In front of the etch bath we need a piece of deck that lets filtered air and drips down into the sump. The operator lifts it out by hand, without tools, to wash below.

From the cabinet's front, in mm: a stop ends the space at 40 and the bath's frame at 352. From the left face: the wall is at 10, the next deck at 497. The top should be level with the bath's frame, 910 above the floor.

Two supports have their tops at 895. One is a closed shelf that reaches from the front back to 210. The other is a beam whose front face is at 346.5. Only the space between them is open to the sump.

A probe's cable, 4.5 thick, comes over the bath's frame and goes down the beam's front face, 400 from the left.

Somebody may lean on the deck with 200 N. Dilute hydrofluoric acid drips on it. Build rate: 12 a year, one per bench.

The deck is a loose plate, 310 x 485.5 and 15 thick, in polypropylene, which takes the acid drips. It weighs only about 1.85 kg, but slots and edges alone would give the fingers no hold on it: the slots are 8 wide, the notch is 14 with the cable in it, and the edges lie within 1 mm of their neighbours. So an opening 100 x 38, its middle 250 from the left face, takes the fingers of a gloved hand. The deck is routed from sheet, outline, slots and hold in one clamping.

- **Fit:** 1 mm clear at front and rear, 0.5 at the left. The rear edge has only 4.5 mm of the beam to lie on, so the front gap must be small: pushed against the stop, the deck still keeps 3.5.
- **Slots:** thirteen, 100 long and 8 wide, 30 apart but for the hold, which takes the place of two. Slots and hold run from 218 to 318 behind the front, wholly over the open part. Further forward they would end on the shelf and hold liquid.
- **Hold:** the fingers need the open part under them, so it lies 80 behind the deck's balance, and the rear comes up first. Tilted, the plate measures at most 310.4 from front to rear, in a space of 312.
- **Strength:** the ribs between slots and beside the hold are 22 wide, the strip to the right of the last slot only 17. If that strip alone took the hand, 200 x 136.5 / 4 / 637.5 mm³ = 10.7 N/mm², well below what polypropylene yields at.
- **Cable notch:** 14 wide and 23 deep in the rear edge, so the deck comes out without unplugging the probe.

The model, in build123d:

```python
"""Front bath deck. x = 0 is the cabinet's front, with the deck at negative x; y = 0 is its left face; z = 0 is the deck's underside, 895 above the floor."""

from build123d import *

WALL = 10
SEAT_GAP = 0.5
LEFT = WALL
FRONT = -WALL
TRACK_W = 30
DECK_T = 15
LINE_X = -600
BATH_Y = 270
MOAT_Y = 215
MODULE_X = 248
BATH_SEAM_Y = BATH_Y + MOAT_Y + WALL + 1.5
FRONT_DECK = (LINE_X + MODULE_X, FRONT - TRACK_W)
FRONT_SLOT_X = -268
FRONT_SLOT_W = 8
FRONT_BATH_SLOTS = [(100, [*range(55, 206, 30), *range(295, 480, 30)])]
FRONT_HOLD = ((FRONT_SLOT_X, 250), (100, 38))  # in place of two slots; the fingers reach under the ribs beside it
FRONT_NOTCH = (48, 14)
PROBES_AT = [(-198, -100), (-198, -40), (198, 130)]  # level, temperature limit, temperature control
CUT = Mode.SUBTRACT


def rect(u0, u1, v0, v1, r=0, mode=Mode.ADD):
    """A rectangle between limits, in the open sketch."""
    window(((u0 + u1) / 2, (v0 + v1) / 2), (abs(u1 - u0), abs(v1 - v0)), r, mode=mode)


def window(at, size, r=0, grow=0, mode=CUT):
    """A rectangle about a middle, grown all round, in the open sketch."""
    with Locations(at):
        if r:
            RectangleRounded(size[0] + 2 * grow, size[1] + 2 * grow, r, mode=mode)
        else:
            Rectangle(size[0] + 2 * grow, size[1] + 2 * grow, mode=mode)


def slots(length, width, points, angle=0, mode=CUT):
    with Locations(*points):
        SlotOverall(length, width, rotation=angle, mode=mode)


def slotted_deck(x0, x1, y0, y1, middle, width, rows, notch=None, hold=None):
    with BuildPart() as p:
        with BuildSketch():
            rect(x0 + 2 * SEAT_GAP, x1 - 2 * SEAT_GAP, y0 + SEAT_GAP, y1 - SEAT_GAP)
            for length, places in rows:
                slots(length, width, [(middle, y) for y in places])
            if notch:  # for the probes' cables
                window(*notch, 4)
            if hold:  # for a gloved hand
                window(*hold, 4)
        extrude(amount=DECK_T)
    return p.part


result = slotted_deck(*FRONT_DECK, LEFT, BATH_SEAM_Y, FRONT_SLOT_X, FRONT_SLOT_W, FRONT_BATH_SLOTS, ((FRONT_DECK[0], BATH_Y + PROBES_AT[2][1]), FRONT_NOTCH), FRONT_HOLD)
```
